A belt turns the tower of a small lab robot. This part holds the motor at the right distance from the pivot, together with the tower's end stop and its home sensor.

Datum: pivot axis and the top of the pivot housing, mm.
- Housing: 80 across, M4 threads at (±23.3, ±23.3).
- A flange 56 across turns on the axis, from 2 above the housing upward.
- Motor: NEMA 17, 42 square, pilot 22 x 2, M3 threads on a 31 square. It hangs below with its shaft at (-110.6, 0), adjustable by ±2 to tension the belt.
- The belt runs 22.5 above, from an 18-tooth to a 120-tooth pulley (16.4 and 113.8 across). The motor's screws must be reachable from above with the belt on.
- Sensor: M3 screws at (-31.8, 45.3) and (-45.3, 31.8). Stop: M4 screw at (-48.1, 48.1).
- Loads: belt pull 33 N; 27 N sideways on the stop.
- 400 a year.

All the neighbours meet one plane, so this is a flat 5 mm aluminium plate, laser-cut with its slots; three threads follow in a jig.

The belt decides how the motor stands. Mounted square, its two screws on the pivot side would lie 15.5 mm off the centre line, right under the belt. Turned by 45°, one screw lies between the two strands and the others outside them, so all four can be tightened with the belt taut. The pilot hole and the four screw slots are each 4 mm longer than wide, which gives the ±2 mm.

A 58 mm hole leaves 1 mm round the turning flange. That leaves only 1.75 mm between this hole and the four housing screws' holes.

The outline runs 56 mm to the stop's side and 42 mm to the other, so nearly 6 mm of metal stays beyond the stop's thread. The belt pull, 20 mm above mid-plate, bends it with about 3 MPa at the nearest screws.

The model, in build123d:

```python
"""Motor plate."""

from math import cos, radians, sin, sqrt
from build123d import *

PLATE_T = 5
PLATE_R = 8
PIVOT_D = 80
PIVOT_PCD = 66
FLANGE_D = 56
CENTRES = 110.6
MOTOR_PITCH = 31
MOTOR_PILOT = 22
TENSION = 4
MOTOR_TURN = 45  # the swing motor stands cornerwise, so that the belt passes between its screws
STOP_R = 68
SENSOR_R = 54.5
SENSOR_PITCH = 19
DEAD_AT = -45
STOP_XY = (-STOP_R * cos(radians(DEAD_AT)), -STOP_R * sin(radians(DEAD_AT)))
SWING_SENSOR = Rot(0, 0, DEAD_AT) * Pos(-SENSOR_R, 0, 0)
CLEAR = {2: 2.4, 2.5: 2.9, 3: 3.4, 4: 4.5}
Z = Vector(0, 0, 1)
SINKS = (Align.CENTER, Align.CENTER, Align.MAX)


def level(points, z):
    return [(x, y, z) for x, y in points]


def square(pitch, x=0, y=0):
    return [(x + i * pitch / 2, y + j * pitch / 2) for i in (-1, 1) for j in (-1, 1)]


def spots(points, out, frame=Location()):
    """A place at each point, its z along out."""
    return [frame * Plane(p, z_dir=out).location for p in points]


def drill(points, out, d, depth):
    with Locations(*spots(points, out)):
        Cylinder(d / 2, depth, align=SINKS, mode=Mode.SUBTRACT)


def either_side(size):
    return (-size / 2, size / 2)


PIVOT_XY = square(PIVOT_PCD / sqrt(2))
SWING_SENSOR_XY = [tuple((SWING_SENSOR * Pos(0, y)).position)[:2] for y in either_side(SENSOR_PITCH)]

with BuildPart() as plate:
    with BuildSketch():
        with Locations((PIVOT_D / 2, -PIVOT_D / 2 - 2)):
            RectangleRounded(CENTRES + PIVOT_D - 8, PIVOT_D + 18, PLATE_R, align=(Align.MAX, Align.MIN))
        Circle(FLANGE_D / 2 + 1, mode=Mode.SUBTRACT)
        with Locations(*PIVOT_XY):
            Circle(CLEAR[4] / 2, mode=Mode.SUBTRACT)
        with Locations((-CENTRES, 0)):  # slots, to tension the belt
            SlotCenterToCenter(TENSION, MOTOR_PILOT + 0.5, mode=Mode.SUBTRACT)
            with PolarLocations(MOTOR_PITCH / sqrt(2), 4, 45 + MOTOR_TURN, rotate=False):
                SlotCenterToCenter(TENSION, 3.6, mode=Mode.SUBTRACT)
    extrude(amount=PLATE_T)
    drill(level(SWING_SENSOR_XY, PLATE_T), Z, 3, PLATE_T)
    drill(level([STOP_XY], PLATE_T), Z, 4, PLATE_T)

result = plate.part
```
